The torso of a folding robot toy is a box split at y = 0; this is its left half, toward −y. x runs rearward, z up from the floor, in mm. 60,000 a year.

- Thigh: 9 mm bore along y at x 6, z 23, from y −0.1 to −15. It swings 90° and has V-notches every 22.5° in a 10.2 mm radius rim.
- Two shoulder bars, 7 × 10, slide along y at z 36.8–46.8, x 4.9–11.9 and −3.9–3.1. Grooves 3.4 deep, z 39–44.6, run along the faces that they turn to each other, for guide rails. With the bars in, a rib closes each groove above z 41.2, from y 20 in the first and y −20 in the second, as a stop. The first must click at both ends of its 20 mm stroke, by 1 mm deep V-notches underneath, at y −1.6 and 18.4 when it is in, and carries a 12.8 barrel at x 4, z 57.8, whose pin reaches in to y −10.2.
- Arm: closes at y −21. Its 5 mm hole at x −10, z 15 passes on 55 N from a wheel.
- Head hatch: 24.3 mm wide, with the head under it; 2.8 mm pin at x −6, z 71.2, ending at y −15.2. It turns over by 180°, and either way up the tab at its back, 3.2 mm wide and reaching to x 13.5, must click in.
- Front screw: 6.5 mm, pitch 2.5, along x at y 0, z 32.4, tip at x −15.2.
- Cab tenon: y −17.5 to −19.5, z 67.8–71.6, ending at x −4.2.
- Hollow bumper in front, inside height z 12.1–19.7.

Nearly everything here lies along y, so the half is one ABS moulding drawn along y, with 1.8 mm walls. Closing the two halves traps the hatch pin and both bars without further pieces.

The thigh turns on an 8.8 mm journal, whose 13 mm shoulder keeps it off the side wall. A 1.5 mm thick finger beside it carries a V-nose for the notches, and a second finger latches the shoulder bar. Both grow from the side wall, so they draw with the rest.

The front screw's thread is split at y = 0. Each half carries short lengths of ridge that release sideways, and no core has to unscrew.

The arm comes home on a pointed 4.8 mm peg, cored at 2 mm. Alone under 55 N, its 15 mm² sees 3.7 MPa in shear. Two ribs at the front enter the bumper and stop it turning. Four tapping screws, sunk from this side, close the torso.

The part in CadQuery (millimetres):

```python
"""Core left."""

import math
import cadquery as cq

WALL = 1.8
DRAFT = 1.0  # degrees
FINE_DRAFT = 0.6  # degrees, on deep faces and ribs
PLAY = 0.3  # between pieces that pass each other
SLIP = 0.1  # round a piece that is laid in
RUN = 0.2  # a pin that turns freely is this much smaller than its hole
COVE = 0.6  # rounds the floor of a hollow
SLIT = 1.2  # frees a moulded spring
SHELL_SCREW = dict(d=2.6, length=8, head=4.9, high=2.1, pilot=2.15, clear=2.9, sink=5.4)
BOSS_D = 5.4
SINK_TUBE_D = 8.0
SPIGOT = 1.0
SINK_FLOOR = 1.8
PITCH = 2.5
THREAD_BORE = 7.0
RIDGE = [(2.55, -0.48), (3.75, -1.08), (3.75, 0.9), (2.55, 0.3)]  # bears on the flank toward the tip
GRILLE_SHANK, NUT_TURNS = 18.0, 5
ROOF = 73.6
GRILLE_SEAT = -33.2
GRILLE_Z = 32.4
TAB_BACK = -28.7
CORE_HALF, CORE_FRONT, CAB_BACK, CORE_FLOOR, ROOF_SEAM = 20.7, -26.0, 14.8, 10.5, -9.8
CORE_PROFILE = [(CORE_FRONT, CORE_FLOOR, 1), (CAB_BACK, CORE_FLOOR, 7), (CAB_BACK, ROOF, 0.4), (ROOF_SEAM, ROOF), (ROOF_SEAM, 71.3),
                (-21, 71.3, 3), (CORE_FRONT, 64, 3)]
CORE_SCREWS = [(-17.5, 19), (-17.5, 49.5), (-9, 42.5)]
WAIST_RIBS, WAIST_RIB_FRONT, WAIST_RIB_HALF = [(12.3, 13.8), (18.0, 19.5)], -28.4, 16.8
NUT_D, NUT_END = 10.4, GRILLE_SEAT + GRILLE_SHANK + 1.2
TENON_INNER = 17.5
TENON_FOOT = 67.8
TENON_TOP = 71.65
TENON_END = -4.2
MORTISE_END = TENON_END + 0.5
NECK = (-6.0, 71.2)  # the axis that the hatch turns over on
HATCH_HALF = 12.15
HATCH_PIN_D = 3.0
HATCH_PIN_END = 15.2
HATCH_LUG = 2.7
HEAD_WAY_FLOOR = 62.5
HATCH_TAB_HALF = 1.6
TAB_WAY = 19.85
FINGER_NOSE = 18.9
FINGER_FACE = 19.1
FINGER_FOOT = 68.0
ARM_INNER = CORE_HALF + PLAY
PANE_Z = 57.8
PANE_FLOOR = 29.2
PANE_WEB = 2.0
ARM_PEG = (-10, 15)
ARM_PEG_D = 5.0
ARM_PEG_END = 26.0
SHOULDER = (4.0, PANE_Z)
SHOULDER_FACE = PANE_FLOOR - PANE_WEB
SHOULDER_PIN_L = 17.0
STAR_T = 3.0
STAR_Y = SHOULDER_FACE - SHOULDER_PIN_L
BARREL_R = 6.4
BARREL_FROM = STAR_Y + STAR_T + SLIP
SLIDE_INNER = 0.9
SLIDE_OUTER = 7.9
SLIDE_FOOT = 36.8
SLIDE_TOP = 46.8
SLIDE_WALL = 2.2
CHANNEL_FOOT, CHANNEL_TOP, STOP_FOOT = SLIDE_FOOT + SLIDE_WALL, SLIDE_TOP - SLIDE_WALL, 41.2
GUIDE_RAIL, GUIDE_T, RAIL_NOSE = 3.0, 1.6, 2.8  # the tall rail stands out of the core by its nose, to lengthen the guide
CLICK_UNDER = 49.2
LATCH_Y, LATCH_DEPTH, LATCH_UNDER, LATCH_FROM, LATCH_TO = -1.6, 1.0, 34.2, 1.9, 6.9
LATCH_BACK = [(LATCH_Y - LATCH_DEPTH - 0.15, SLIDE_FOOT - 0.15), (-CORE_HALF, SLIDE_FOOT - 0.35)]
HIP, HIP_D, HIP_R, HIP_SHOULDER_D = (6.0, 23.0), 9.0, 9.0, 13.0
RATCHET_ROOT = 9.1
PAWL_FACE, PAWL_T, PAWL_HALF, PAWL_NOSE_R, PAWL_NOSE_L = 10.5, 1.5, 6.0, 0.6, 3.5
THIGH_INNER = 2.3
THIGH_OUTER = 15.0


def taper(depth, degrees):
    return depth * math.tan(math.radians(degrees))


HATCH_WAY = HATCH_HALF + 0.25


def plane(axis, level):
    origin, across, normal = {"X": ((level, 0, 0), (0, 1, 0), (1, 0, 0)), "Y": ((0, level, 0), (1, 0, 0), (0, -1, 0))}[axis]
    return cq.Plane(origin, across, normal)


def rect(u0, u1, v0, v1, r=0):
    return [(u0, v0, r), (u1, v0, r), (u1, v1, r), (u0, v1, r)]


def outline(base, corners, inset=0, narrowing=0):
    """The wire on a plane through the corners, its sides moved in by inset and its corners rounded, then narrowed."""
    points = [cq.Vector(*c[:2]) for c in corners]
    sense = math.copysign(1, sum(a.cross(b).z for a, b in zip(points, points[1:] + points[:1])))
    runs = []
    for k, corner in enumerate(corners):
        come, go = (points[k] - points[k - 1]).normalized(), (points[(k + 1) % len(points)] - points[k]).normalized()
        turn = math.atan2(come.cross(go).z * sense, come.dot(go))
        inward = cq.Vector(0, 0, sense).cross(come + go).normalized()
        tip = points[k] + inward * ((inset + narrowing) / math.cos(turn / 2))
        radius = corner[2] - inset * math.copysign(1, turn) if len(corner) > 2 and corner[2] else 0
        if radius > 0.15:
            radius -= narrowing * math.copysign(1, turn)
            reach, sag = radius * math.tan(abs(turn) / 2), math.copysign(radius * (1 / math.cos(turn / 2) - 1), turn)
            run = [tip - come * reach, tip + inward * sag, tip + go * reach]
        else:
            run = [tip]
        runs.append([base.toWorldCoords(p) for p in run])
    edges = []
    for before, run in zip(runs[-1:] + runs, runs):
        edges.append(cq.Edge.makeLine(before[-1], run[0]))
        if len(run) > 1:
            edges.append(cq.Edge.makeThreePointArc(*run))
    return cq.Wire.assembleEdges(edges)


def prism(axis, corners, start, end, slope=DRAFT, inset=0, edge=0):
    """An outline extruded along an axis from start to end, narrowing by its draft, with the edges at its low y end rounded."""
    foot, far = plane(axis, start), plane(axis, end)
    base = outline(foot, corners, inset)
    if slope:
        top = outline(far, corners, inset, taper(abs(end - start), slope))
        solid = cq.Solid.makeLoft([base, top], True)
    else:
        solid = cq.Solid.extrudeLinear(base, [], far.origin - foot.origin)
    part = cq.Workplane(obj=solid)
    return part.faces("<Y").edges().fillet(edge) if edge else part


def rod(axis, at, d, start, end, slope=DRAFT, lead=0, mouth=0):
    """A round pin that narrows from start to end; lead chamfers its tip, and mouth flares its root."""
    length, foot = abs(end - start), plane(axis, start)
    tip = d / 2 - taper(length, slope)
    root = [(d / 2 + mouth, 0), (d / 2, mouth)] if mouth else [(d / 2, 0)]
    nose = [(tip, length - lead), (tip - lead, length)] if lead else [(tip, length)]
    pin = cq.Workplane("XZ").polyline([(0, 0), *root, *nose, (0, length)]).close().revolve(360, (0, 0), (0, 1))
    way = (plane(axis, end).origin - foot.origin).normalized()
    place = cq.Location(cq.Plane(foot.toWorldCoords(at), foot.xDir, way))
    return cq.Workplane(obj=pin.val().moved(place))


def helical(section, turns):
    """A section (radius, height) swept along the front screw's helix, from z = 0 up."""
    path = cq.Wire.makeHelix(PITCH, PITCH * turns, section[0][0])
    return cq.Workplane("XZ").polyline(section).close().sweep(cq.Workplane(obj=path), isFrenet=True, transition="transformed")


GRILLE_SCREW_SEAT = cq.Location(cq.Plane((GRILLE_SEAT, 0, GRILLE_Z), (0, 0, 1), (-1, 0, 0)))


def core_rooms():
    """The hollow of the left half, and the ways of the head, the hatch's tabs and the thighs through its walls."""
    front, back, finger, tab = CORE_FRONT - 2, CAB_BACK - WALL - 0.05, NECK[0] + FINGER_FACE, NECK[0] + TAB_WAY
    head_way = [(front, HEAD_WAY_FLOOR), (back, HEAD_WAY_FLOOR), (back, 65), (finger, 66), (finger, ROOF + 2), (front, ROOF + 2)]
    return [prism("Y", CORE_PROFILE, 0, WALL - CORE_HALF, FINE_DRAFT, WALL, edge=COVE),
            prism("Y", head_way, 0, -HATCH_WAY, FINE_DRAFT),
            prism("Y", [(back - 0.4, 63.5), (tab, 66), (tab, ROOF + 2), (back - 0.4, ROOF + 2)], 0, -HATCH_TAB_HALF - 1, FINE_DRAFT),
            prism("Y", rect(HIP[0] - HIP_R - 0.02, CAB_BACK + 2, CORE_FLOOR - 2, HIP[1] + HIP_R + 0.02), 0, -THIGH_OUTER - PLAY, FINE_DRAFT)]


def finger_slits():
    """They free the top of the back wall, from the wall under it and from the other half."""
    return [prism("Y", rect(CAB_BACK - 3, CAB_BACK + 1, FINGER_FOOT - SLIT, FINGER_FOOT), 0, -HATCH_WAY, FINE_DRAFT, -0.1),
            prism("Y", rect(CAB_BACK - 3, CAB_BACK + 1, FINGER_FOOT, ROOF + 1), 0, -SLIP, 0)]


def core_pockets():
    """Open to the outside: the hollow beside the front screw's nut, the mortise for the cab's tenon, and the window that the hip pawl's nose is formed through."""
    face = HIP[0] - PAWL_FACE - 0.16
    mortise = [(CORE_FRONT, TENON_FOOT - 0.35), (MORTISE_END, TENON_FOOT - SLIP), (MORTISE_END, TENON_TOP + SLIP), (CORE_FRONT, TENON_TOP + SLIP)]
    return [prism("Y", rect(CORE_FRONT + WALL, NUT_END, GRILLE_Z - 3.6, GRILLE_Z + 3.6, 0.8), -CORE_HALF, -NUT_D / 2, FINE_DRAFT),
            prism("Y", mortise, PLAY - TENON_INNER, -CORE_HALF, -FINE_DRAFT),
            prism("Y", rect(face, face + 3.4, HIP[1] - 2, HIP[1] + 2), -CORE_HALF, -THIGH_INNER - PAWL_NOSE_L, FINE_DRAFT)]


def vee(x, z, root, face, radius):
    """A right-angled nose or notch in front of (x, z), from its flanks at face to its apex at root."""
    return [(x - face, z - face + root), (x - root, z, radius), (x - face, z + face - root)]


def core_half():
    inner = WALL - CORE_HALF
    core = prism("Y", CORE_PROFILE, 0, -CORE_HALF, FINE_DRAFT, edge=0.4)
    for room in core_rooms():
        core = core.cut(room)
    for foot, top in WAIST_RIBS:
        core = core.union(prism("Y", rect(WAIST_RIB_FRONT, CORE_FRONT + 1, foot, top), 0, -WAIST_RIB_HALF, FINE_DRAFT))
    nut = rod("X", (0, GRILLE_Z), NUT_D, TAB_BACK - 1, CORE_FRONT + 2, 0)
    core = core.union(nut.intersect(prism("Y", rect(TAB_BACK, CORE_FRONT + 1, 20, 45), 0, -8)))
    core = core.union(prism("Y", rect(CORE_FRONT + 1, NUT_END + WALL, GRILLE_Z - 5.5, GRILLE_Z + 5.5, 0.8), inner - 0.5, 0, FINE_DRAFT))
    # Back of the mortise, and bearing of the hatch
    back = prism("Y", rect(CORE_FRONT, MORTISE_END + WALL, TENON_FOOT - 2, ROOF), inner - 0.5, -HATCH_PIN_END - SLIP)
    core = core.union(back.intersect(prism("Y", CORE_PROFILE, 0, -CORE_HALF, FINE_DRAFT, WALL / 2)))
    lug = rect(NECK[0] - HATCH_LUG, NECK[0] + HATCH_LUG, NECK[1] - HATCH_LUG, NECK[1] + 1.2, 0.8)
    core = core.union(prism("Y", lug, -HATCH_PIN_END - 1, -HATCH_WAY))
    core = core.cut(rod("Y", NECK, HATCH_PIN_D, -HATCH_WAY, -HATCH_PIN_END - SLIP, 0, mouth=0.2))
    # The top of the back wall is slit to a finger; the hatch's tabs click past its nose, either way up
    x, z = NECK
    nose = [(x + TAB_WAY + 0.15, z - 1.25), (x + FINGER_NOSE, z, 0.3), (x + TAB_WAY + 0.15, z + 1.25)]
    core = core.union(prism("Y", nose, 0, -HATCH_TAB_HALF - 1.1, 0))
    for slit in finger_slits():
        core = core.cut(slit)
    # The arm comes home on a pointed peg, and rests on two pads
    core = (
        core.union(rod("Y", ARM_PEG, ARM_PEG_D + 2.6, -CORE_HALF, -ARM_INNER, 0))
        .union(rod("Y", ARM_PEG, ARM_PEG_D - RUN, -ARM_INNER, -ARM_PEG_END, FINE_DRAFT, lead=1.6))
        .cut(rod("Y", ARM_PEG, 2.0, inner, 2.4 - ARM_PEG_END))
        .union(prism("Y", rect(SHOULDER[0] - 4, SHOULDER[0] + 4, ROOF - WALL, ROOF - 0.8), -CORE_HALF, -ARM_INNER, 0))
    )
    # Journal of the hip, and the tubes of the other screws
    core = core.union(rod("Y", HIP, HIP_SHOULDER_D, inner - 0.5, -THIGH_OUTER - SLIP))
    core = core.union(rod("Y", HIP, HIP_D - RUN, -THIGH_OUTER - SLIP, 0, FINE_DRAFT, lead=0.25))
    for at in CORE_SCREWS:
        core = core.union(rod("Y", at, SINK_TUBE_D + 0.5, inner - 0.5, 0, FINE_DRAFT))
    # Spring finger whose nose clicks into the thigh's ratchet
    face = HIP[0] - PAWL_FACE
    core = core.union(prism("Y", rect(face - PAWL_T, face, HIP[1] - PAWL_HALF, HIP[1] + PAWL_HALF), -THIGH_INNER, inner - 0.5, -FINE_DRAFT))
    for pocket in core_pockets():
        core = core.cut(pocket)
    pawl_nose = vee(*HIP, RATCHET_ROOT + 0.05, PAWL_FACE + 0.3, PAWL_NOSE_R)
    return core.union(prism("Y", pawl_nose, -THIGH_INNER, -THIGH_INNER - PAWL_NOSE_L, -FINE_DRAFT))


def split_nut(core):
    """Half of the front screw's thread."""
    core = core.cut(rod("X", (0, GRILLE_Z), THREAD_BORE, GRILLE_SEAT, NUT_END, 0))
    half_turn = helical(RIDGE, 0.6).val()
    half_space = prism("Y", rect(TAB_BACK, 0, 20, 45), 0, -8, 0)
    for k in range(NUT_TURNS):
        height = k * PITCH + PITCH / 2 - GRILLE_SHANK - PITCH / 20
        place = GRILLE_SCREW_SEAT * cq.Location((0, 0, height), (0, 0, 1), 180 - 18)
        core = core.union(cq.Workplane(obj=half_turn.moved(place)).intersect(half_space))
    return core


def slide_ways():
    """Through the side wall: the way of this side's slide with its crank and barrel, and the way of the other slide's bar."""
    inner, outer, foot, sill = SLIDE_INNER - SLIP, SLIDE_OUTER + SLIP, SLIDE_FOOT - SLIP, CLICK_UNDER - 0.5
    front, top = -BARREL_R - 0.4, SHOULDER[1] + BARREL_R + 0.4
    ways = [[(inner, foot), (outer, foot), (outer, top, 5.8), (front, top, 5.8), (front, sill, 4), (inner, sill)],
            rect(-outer, -inner, foot, SLIDE_TOP + SLIP)]
    return [prism("Y", way, -CORE_HALF, WALL - CORE_HALF, 0) for way in ways]


def latch_way():
    """The latch's back and nose are formed from outside, through the slide's way."""
    blade = [*LATCH_BACK, (-CORE_HALF, CHANNEL_FOOT), (LATCH_Y, CHANNEL_FOOT - 0.3), (LATCH_Y, SLIDE_FOOT - 0.1)]
    return prism("X", blade, LATCH_FROM - 0.1, LATCH_TO + 0.1, 0)


def slide_guide(core):
    """Two channels side by side. The tall rail guides this side's slide and stops it when it is out, the low rail guides the other's tail."""
    inner, outer, foot, top = SLIDE_INNER - SLIP, SLIDE_OUTER + SLIP, SLIDE_FOOT - SLIP, SLIDE_TOP + SLIP
    under, tall, low = CHANNEL_FOOT + SLIP, CHANNEL_TOP - SLIP, STOP_FOOT - SLIP
    section = [(-outer - GUIDE_T, foot - GUIDE_T), (inner, foot - GUIDE_T), (inner, under), (GUIDE_RAIL, under), (GUIDE_RAIL, tall), (inner, tall), (inner, top),
               (-inner, top), (-inner, low), (-GUIDE_RAIL, low), (-GUIDE_RAIL, under), (-inner, under), (-inner, foot), (-outer, foot), (-outer, top), (-outer - GUIDE_T, top)]
    # A springy latch under the slide clicks into its bar at each end of the stroke
    tip = LATCH_Y + LATCH_DEPTH + 0.4
    latch = [(-CORE_HALF, LATCH_UNDER - 0.25), (tip, LATCH_UNDER), (tip, SLIDE_FOOT - 0.4), (LATCH_Y, SLIDE_FOOT + LATCH_DEPTH, 0.5), *LATCH_BACK]
    place = (SHOULDER[0], 0, 0)
    for way in [*slide_ways(), latch_way()]:
        core = core.cut(way.translate(place))
    guides = [
        prism("Y", section, -CORE_HALF, 0, FINE_DRAFT),
        prism("Y", rect(-inner, GUIDE_RAIL, under, tall), -CORE_HALF, -CORE_HALF - RAIL_NOSE, 0),
        prism("Y", rect(outer, outer + GUIDE_T, foot, top), -CORE_HALF, -BARREL_FROM, FINE_DRAFT),
        prism("X", latch, 0, outer, 0).intersect(prism("Y", rect(LATCH_FROM, LATCH_TO, 30, 40), -CORE_HALF, 0, FINE_DRAFT)),
    ]
    for guide in guides:
        core = core.union(guide.translate(place))
    return core


core = slide_guide(split_nut(core_half()))
for at in (HIP, *CORE_SCREWS):
    core = (
        core.cut(rod("Y", at, SHELL_SCREW["sink"] + 0.4, -CORE_HALF, -SPIGOT - SINK_FLOOR, FINE_DRAFT))
        .cut(rod("Y", at, BOSS_D + PLAY, 0, -SPIGOT))
        .cut(rod("Y", at, SHELL_SCREW["clear"], 0, -5, 0))
    )

result = core
```
